Between the hot chamber of a vacuum oven and its painted front frame there is an open ring with glass wool behind. We need a part that covers the wool and keeps the chamber's steel arms from touching the frame.

All sizes are from the chamber's axis. The chamber is 258 mm square outside with 19 mm corners, and grows about 0.6 mm a side. The frame's opening is 334 mm square. Eight 8 mm bushes pass through, two to a side, 178 mm out and 90 mm either way. They slide 2 mm each way, square to their wall. Along the wall the frame's slots give them 0.8 mm of play each way, but only 0.15 mm to the lower one at left and right, which carry the chamber. A bush holds arm and flange 2.5 mm apart, and the coated frame takes 1.36 mm of that. The part must stay loose there.

The door seal's skirt, 133 mm out, ends 1.2 mm in front of the arms. Bars behind the frame start 193.5 mm out at left and right, or 192.5 mm when adjusted.

It sees 280 °C at its inner edge and 60 °C at its outer edge. 300 a year.

This part has to stand 280 °C between two metals and let one slide past the other. Mica sheet stands that heat, conducts little and needs no coating. It is laser cut flat, as 300 a year would not pay for a die.

Thickness follows from the bushes: 2.5 - 1.36 leaves 1.14 mm. A 1 mm sheet keeps 0.14 mm of play, so the screws never clamp it and the arms can move as the chamber grows.

The inner opening is 262 mm square, 2 mm clear of each wall. That takes the 0.6 mm of growth and some weld scatter, and the seal's skirt hides the gap from the front.

Outside it is 380 mm square. It laps 23 mm behind the frame and leaves at least 5.2 mm of mica beyond the ends of the slots, yet stays 2.5 mm clear of the bars. The eight slots match the bushes' travel, so the mica does not block it.

The model, in CadQuery:

```python
"""Collar gasket. Parts the collar from the frame, and covers the wool round the chamber's mouth."""

import cadquery as cq

SLIP_PLAY = 0.15
CHAMBER = 248
WALL = 5
CORNER = 14
HALF = CHAMBER / 2 + WALL
THROAT_R = 20
GASKET = 380
GASKET_T = 1
GASKET_PLAY = 2
COLLAR_SLIDE, COLLAR_PLAY = 2, 0.8  # each way along and across the frame's slots, for the weldment's scatter and 0.63 of growth in the heat
COLLAR_BUSH = (8, 4.2, 2.5)
COLLAR_REACH, COLLAR_SPREAD = 178, 90
COLLAR_SCREWS = [p for a in (COLLAR_REACH, -COLLAR_REACH) for p in ((-COLLAR_SPREAD, a), (COLLAR_SPREAD, a), (a, -COLLAR_SPREAD), (a, COLLAR_SPREAD))]


def square_ring(outer, outer_r, inner, inner_r, thickness):
    opening = cq.Workplane("XY").rect(inner, inner).extrude(thickness).edges("|Z").fillet(inner_r)
    return cq.Workplane("XY").rect(outer, outer).extrude(thickness).edges("|Z").fillet(outer_r).cut(opening)


def collar_slots(thickness):
    """Each runs square to its wall. The lower one at each side fits its bush, on which the gasket hangs; the frame carries the chamber."""
    slots = cq.Workplane("XY")
    for x, z in COLLAR_SCREWS:
        play = SLIP_PLAY if z == -COLLAR_SPREAD else COLLAR_PLAY
        width = COLLAR_BUSH[0] + 2 * play
        slots = slots.pushPoints([(x, z)]).slot2D(2 * COLLAR_SLIDE + width, width, 90 if abs(z) == COLLAR_REACH else 0)
    return slots.extrude(thickness)


gasket = square_ring(GASKET, THROAT_R, 2 * (HALF + GASKET_PLAY), CORNER + WALL + GASKET_PLAY, GASKET_T)
gasket = gasket.cut(collar_slots(GASKET_T))

result = gasket
```
